A hip belt holds a back-support suit at the pelvis. This part is its padding, one piece from hip to hip, shut between an outer shell and a lining. Datum: the middle of the lower back.

- A 38 mm strap runs round the outside, centred 2 mm below the datum, drawn to 100 N.
- The strap bends round the side of the hip at a radius of 76 mm, and at 46 mm behind the hip, about 120 mm from the middle. It must not cut in at either place.
- Buckle sockets, 43.5 mm wide, sit on the strap and end 356 mm to each side. They need padding behind them.
- A lumbar pad, 258 × 66 mm, is fixed inside, centred 23 mm below the datum. A 3 mm polypropylene plate, 248 × 52 mm, lies between it and the belt.
- With strap and buckle, which add 11 mm, the belt may stand 30 mm off the clothes.
- It is worn all shift, with sweat.
- 300 a year.

A 38 mm strap at 100 N on a 76 mm radius presses with 100 / (0.076 × 0.038) = 35 kPa. Foam alone, even the full 5 mm that fit between lining and shell, spreads that by only about its own thickness past each edge of the strap, over 48 mm, which still leaves 100 / (0.076 × 0.048) = 27 kPa. That would let the strap cut in at the hip. So the core takes only 4 mm of the 5, and the belt's designer is asked for a sheet of 1 mm impact polypropylene, a piece of its own between core and shell, with the core's outline but 8 mm smaller all round, clear of the binding. It weighs about 50 g, and the belt's seams go through it and hold it. Bent round the hip, it is stiff enough across to press on the whole wing: it is 104 mm high there, 112 mm with the foam's own spread, and brings the pressure down to 100 / (0.076 × 0.112) = 12 kPa.

For that the core has hip wings about 120 mm high. It narrows to 83 mm at the spine, where its lower edge meets that of the lumbar pad. The tighter bend behind the hip lies mostly on the lumbar pad, so only the pad's 66 mm bear there: 100 / (0.046 × 0.066) = 33 kPa, more than at the hip without its sheet. The pad's plate does too little about it: 3 mm polypropylene is so limp along the back that it bends with the strap. So over a polypropylene plate the strap cuts in here too, and the plate's designer is asked to make it of 3 mm aluminium instead, bent to the same shape, which adds about 70 g. The strap turns by 49° at either end of the plate and presses it to the back with 2 × 100 × sin 49° = 151 N. The belt bears on it near its two ends, 234 mm apart, and an even load bows the aluminium by only 5 × 151 × 234³ / (384 × 69,000 × 52 × 3³ / 12) = 3 mm, where polypropylene is some fifty times softer. So nearly the whole pad bears, with about 151 / (0.258 × 0.066) = 9 kPa.

Each wing ends about 370 mm from the middle, just past the buckle socket, so the socket is padded along its whole length. Large corner radii, 45 and 50 mm, keep the ends from digging in when the wearer bends.

EVA foam of 4 mm pads the sheet, takes up little sweat and, with the sheet, leaves about 13 mm of the 30 mm free at the buckles. The outline has no holes, so a simple steel-rule die cuts it in one stroke.

The part in build123d (millimetres), without the sheet:

```python
"""Belt core. The origin is the datum, on the inside of the lining; x runs to the wearer's left, y down toward his feet and z away from his back.
BELT_AT is its place in the suit, which is drawn in a stoop."""

import functools
import math
from collections import namedtuple
from itertools import takewhile
from build123d import *

LINING = 0.3
BELT_FOAM = 4  # leaves 1 mm under the shell for the sheet that stiffens the belt
BELT_AT = (42, 677, 43)
BELT_DEPTH = 264
BELT_ROWS = [(0, 0), (122, 0, 40), (182, -70, 110), (182, -138, 70), (116, -BELT_DEPTH, 64), (0, -BELT_DEPTH)]
BELT_HALF = [(95, -27, 60), (180, -30, 40), (245, -68, 70), (376, -62, 50), (364, 38, 45), (260, 56, 200)]
FAR = 1500  # more than any pattern is long
Fold = namedtuple("Fold", "flat start width angle radius")  # where it begins in the pattern and in space; angle and radius are positive away from the wearer
Panel = namedtuple("Panel", "form outline foam")  # lining, foam and shell of one outline, bound round the edge


def arc(radius, angle):
    """The step along an arc that leaves along X and curls toward Z."""
    return Pos(radius * math.sin(angle), 0, radius * (1 - math.cos(angle))) * Rot(0, -math.degrees(angle), 0)


def across(plane):
    """The same place on the wearer's other side."""
    return Plane(*((p.X, -p.Y, p.Z) for p in (plane.origin, plane.x_dir, plane.z_dir)))


class Run:
    """Flat facets in a row, each with X along the run and Z away from the wearer, and the radii of the folds between them."""

    def __init__(self, facets, radii):
        self.facets, self.radii = list(facets), list(radii)
        self.turns = [math.copysign(1, b.x_dir.dot(a.z_dir)) for a, b in zip(self.facets, self.facets[1:])]

    def __getitem__(self, span):
        first, last, _ = span.indices(len(self.facets))
        return Run(self.facets[first:last], self.radii[first:last - 1])

    def then(self, radius, run):
        return Run(self.facets + run.facets, [*self.radii, radius, *run.radii])

    def raised(self, lift):
        return Run([f.offset(lift) for f in self.facets], [r - turn * lift for r, turn in zip(self.radii, self.turns)])

    def backward(self, face=1):
        """The other way along; face -1 turns the cloth over, as in a strap that doubles back."""
        return Run([Plane(f.origin, -f.x_dir, f.z_dir * face) for f in self.facets[::-1]], self.radii[::-1])

    def mirrored(self):
        return Run(map(across, self.facets), self.radii)

    def moved(self, place):
        return Run([Plane(place * f.location) for f in self.facets], self.radii)


def profile(plane, rows):
    """A run through rows (x, y, fold radius) of a plane; the wearer is on its right hand."""
    ways = [(Vector(a[:2]), (Vector(b[:2]) - Vector(a[:2])).normalized()) for a, b in zip(rows, rows[1:])]
    facets = [Plane(plane.from_local_coords(at), plane.x_dir * way.X + plane.y_dir * way.Y, plane.y_dir * way.X - plane.x_dir * way.Y) for at, way in ways]
    return Run(facets, [row[2] for row in rows[1:-1]])


def upright(facet):
    """The plane of a profile that starts along a facet."""
    return Plane(facet.origin, facet.x_dir, -facet.y_dir)


def crosswise(x, z, slope):
    """A facet on the wearer's middle plane that runs to his left; its normal leans back from the vertical by slope."""
    return Plane((x, 0, z), (0, -1, 0), (math.sin(math.radians(slope)), 0, math.cos(math.radians(slope))))


class Form:
    """The surface that a piece lies on: runs that branch from one facet. That facet is the piece's XY plane, and the flat pattern's."""

    def __init__(self, *runs):
        self.place, self.arms = runs[0].facets[0], []
        for run in runs:
            self.arms.append([])
            for before, after, radius, turn in zip(run.facets, run.facets[1:], run.radii, run.turns):
                along = (before.z_dir * after.z_dir.dot(before.z_dir) - after.z_dir).normalized() * turn
                angle = math.radians(before.z_dir.get_angle(after.z_dir))
                corner = before.origin + along * ((after.origin - before.origin).dot(after.z_dir) / along.dot(after.z_dir))
                start = Plane(corner - along * (radius * math.tan(angle / 2)), along, before.z_dir)
                self.arms[-1].append((self.place.location.inverse() * start.location, turn * angle, turn * radius))

    @functools.cache
    def unrolled(self, lift):
        """The folds of each arm, for the layer that lies lift above the form."""
        arms = []
        for arm in self.arms:
            folds, flat, space = [], Location(), Pos(0, 0, lift)
            for start, angle, radius in arm:
                start, radius = start * Pos(0, 0, lift), radius - lift
                flat = flat * space.inverse() * start
                folds.append(Fold(flat, start, angle * radius, angle, radius))
                flat, space = flat * Pos(angle * radius, 0), start * arc(radius, angle)
            arms.append(folds)
        return arms

    def past(self, u, v, lift):
        """The last fold that a point of the pattern has entered (arm and number), and the point as seen from there."""
        for a, folds in enumerate(self.unrolled(lift)):
            spots = list(takewhile(lambda p: p.X > 0, ((f.flat.inverse() * Pos(u, v)).position for f in folds)))
            if spots:
                return a, len(spots) - 1, spots[-1]
        return None

    def frame(self, u, v, lift=0):
        """Where a point of the pattern comes to lie, with the pattern's own directions."""
        if not (found := self.past(u, v, lift)):
            return Pos(u, v, lift)
        a, k, spot = found
        fold = self.unrolled(lift)[a][k]
        rolled = min(spot.X, fold.width)
        return fold.start * arc(fold.radius, rolled / fold.radius) * Pos(spot.X - rolled, spot.Y) * Rot(*fold.flat.inverse().orientation)

    def graded(self, u, v, lift):
        """A point of the form's pattern in the pattern of an outer layer, which is longer round each fold."""
        if not (found := self.past(u, v, 0)):
            return u, v
        a, k, spot = found
        inner, outer = self.unrolled(0)[a][k], self.unrolled(lift)[a][k]
        spot = (outer.flat * Pos(spot.X + min(spot.X / inner.width, 1) * (outer.width - inner.width), spot.Y)).position
        return spot.X, spot.Y

    def wrap(self, pattern, lift, thick):
        """The flat pattern as a sheet that lies on the form, from lift to lift + thick."""
        laid, base = [], pattern.faces()
        for folds in self.unrolled(lift + thick / 2):
            rest, flat_to_space = base, None
            for fold in folds:
                before, inside, rest = (strip(rest, fold.flat, *span) for span in ((-FAR, 0), (0, fold.width), (fold.width, FAR)))
                if flat_to_space is None:
                    base = before
                else:
                    laid += [(face.moved(flat_to_space), flat_to_space) for face in before]
                laid += [item for face in inside for item in rolled_up(face.moved(fold.flat.inverse()), fold, thick)]
                flat_to_space = fold.start * arc(fold.radius, fold.angle) * Pos(-fold.width, 0, -thick / 2) * fold.flat.inverse()
            laid += [(face.moved(flat_to_space), flat_to_space) for face in rest if folds]
        laid += [(face.moved(Pos(0, 0, lift)), Location()) for face in base]
        underside = Shell([face for face, _ in laid])
        probe = underside.faces()[0]
        outward = Plane(min(laid, key=lambda item: (item[0].center() - probe.center()).length)[1]).z_dir
        return Solid.thicken(underside, math.copysign(thick, probe.normal_at().dot(outward)))


def strip(faces, flat, x0, x1):
    """What lies of these faces between two lines along a fold."""
    window = Face.make_rect(x1 - x0, 2 * FAR).moved(flat * Pos((x0 + x1) / 2, 0))
    return [part for face in faces for part in face.intersect(window) or [] if isinstance(part, Face) and part.area > 1e-4]


def rolled_up(face, fold, thick):
    """A strip of the pattern on the cylinder of its fold: the cylinder is trimmed by the strip as it is seen from above."""
    radius = fold.radius + thick / 2

    def seen(wire):
        spots = [[Vector(radius * math.sin((p.X / fold.width - 0.5) * fold.angle), p.Y) for p in e.positions([k / 12 for k in range(13)])] for e in wire.edges()]
        square = [min(max(p.X for p in s) - min(p.X for p in s), max(p.Y for p in s) - min(p.Y for p in s)) < 1e-6 for s in spots]
        return Wire([Edge.make_line(s[0], s[-1]) if line else Edge.make_spline(s, parameters=list(range(13))) for s, line in zip(spots, square)])

    cutter = Solid.extrude(Face(seen(face.outer_wire()), [seen(w) for w in face.inner_wires()]).moved(Pos(0, 0, -abs(radius))), (0, 0, 2 * abs(radius)))
    axis = Axis((0, 0, radius), (0, 1, 0))
    cylinder = Face.revolve(Edge.make_line((0, -FAR), (0, FAR)).rotate(axis, -70), 140, axis)
    middle = fold.start * Pos(0, 0, -thick / 2) * arc(radius, fold.angle / 2)
    return [(part.moved(middle), middle) for part in cylinder.intersect(cutter).faces()]


def both_halves(rows):
    """An outline from its left half."""
    return [*rows, *((-u, v, r) for u, v, r in rows[::-1])]


def flat_pattern(form, outline, lift, slots=()):
    """The outline, rows of (u, v, corner radius), as it is cut for the layer at lift; slots are (u, v, length, width, angle)."""
    corners = [(form.graded(u, v, lift), radius) for u, v, radius in outline]
    with BuildSketch(mode=Mode.PRIVATE) as pattern:
        with BuildLine():
            Polyline([spot for spot, _ in corners], close=True)
        make_face()
        for spot, radius in corners:
            if radius:
                fillet(pattern.vertices().sort_by_distance(spot)[0], radius)
        for u, v, length, width, angle in slots:
            with Locations(form.graded(u, v, lift)):
                SlotOverall(length, width, rotation=angle, mode=Mode.SUBTRACT)
    return pattern.sketch


def ply(form, outline, lift, thick, slots=()):
    """One layer of cloth, foam or plastic: cut flat and laid on its form."""
    pattern = flat_pattern(form, outline, lift + thick / 2, slots)
    with BuildPart() as layer:
        add(form.wrap(pattern, lift, thick), clean=False)
    part = layer.part
    part.cut_from = (pattern, form, lift, thick, 1)
    return part


def both_ways(run, *more):
    """The form of a piece that runs to the left and to the right."""
    return Form(run, run.mirrored(), *more)


WAIST = crosswise(*BELT_AT)
GIRDLE = profile(upright(WAIST), BELT_ROWS)
BELT = Panel(both_ways(GIRDLE), both_halves(BELT_HALF), BELT_FOAM)
panel = BELT
slots = ()

result = ply(panel.form, panel.outline, LINING, panel.foam, slots)
```
